Behind the clear dome of an inspection vehicle a small camera tilts 45° up and down, and this part joins it to the servo's horn. From the dome's centre (x along the tilt axis, y aft, z up, mm), the horn's face stands at x 14.3 with two M2 threads at z ±5. The camera is 19 mm square; its front face is at y −13, its 12 mm lens points forward, and two M2 threads lie at (x, z) = (7.2, 7.2) and (−7.2, −7.2). It should also screen the wiring from view. All must swing inside a 44.5 mm radius, clear of the servo, which begins at x 17.5, lies within 6 mm of the axis in height, and reaches 6 mm ahead of it, or 10.7 mm from x 19 on. The head weighs about 20 g, stays dry, and 150 are made a year.

The part is a disc and a cheek at right angles, with almost no load: 20 g at 15 mm is 0.003 N m. At 150 a year a mould would not pay, so I print it in nylon powder, lying on its disc.

The disc is 44 mm across and 2 mm thick, and hides what lies behind it. Its edge swings at sqrt(22² + 15²) = 26.6 mm from the centre, far inside the dome. A 12.6 mm hole passes the lens, and two 2.4 mm holes take the camera's screws from the front. The front rim is rounded 1.2 mm.

The cheek is 2.5 mm thick and lies against the horn, which leaves 2.3 mm to the camera's side. It tapers from 26 mm high at the disc to 16 mm at its free end, and has two 2.4 mm holes for the horn's screws.

The part in CadQuery (millimetres):

```python
"""Camera carrier. A round shield for the camera, and a cheek that is screwed to the servo's horn."""

import cadquery as cq

CLEAR = {2: 2.4, 2.5: 2.9, 3: 3.4, 4: 4.5, 5: 5.5}  # clearance holes, ISO 273 medium
SIDES = (1, -1)  # signs of the two screws in each pair
HORN_X = 14.3
HORN_SCREW_Z = 5
CHEEK_T = 2.5
CARRIER_D, CARRIER_BACK, CARRIER_T = 44, 13, 2
LENS_D = 12
CAMERA_SCREW = 7.2

shield = (
    cq.Workplane("XZ", origin=(0, -CARRIER_BACK, 0))
    .circle(CARRIER_D / 2)
    .extrude(CARRIER_T)
    .faces("<Y")
    .edges()
    .fillet(1.2)
    .faces("<Y")
    .workplane(origin=(0, -CARRIER_BACK - CARRIER_T, 0))
    .hole(LENS_D + 0.6)
    .pushPoints([(s * CAMERA_SCREW, s * CAMERA_SCREW) for s in SIDES])
    .hole(CLEAR[2])
)

cheek = (
    cq.Workplane("YZ", origin=(HORN_X - CHEEK_T, 0, 0))
    .polyline([(-CARRIER_BACK, -13), (5, -8), (5, 8), (-CARRIER_BACK, 13)])
    .close()
    .extrude(CHEEK_T)
    .edges("|X and >Y")
    .fillet(4)
    .faces(">X")
    .workplane(origin=(HORN_X, 0, 0))
    .pushPoints([(0, s * HORN_SCREW_Z) for s in SIDES])
    .hole(CLEAR[2])
)

result = shield.union(cheek)
```
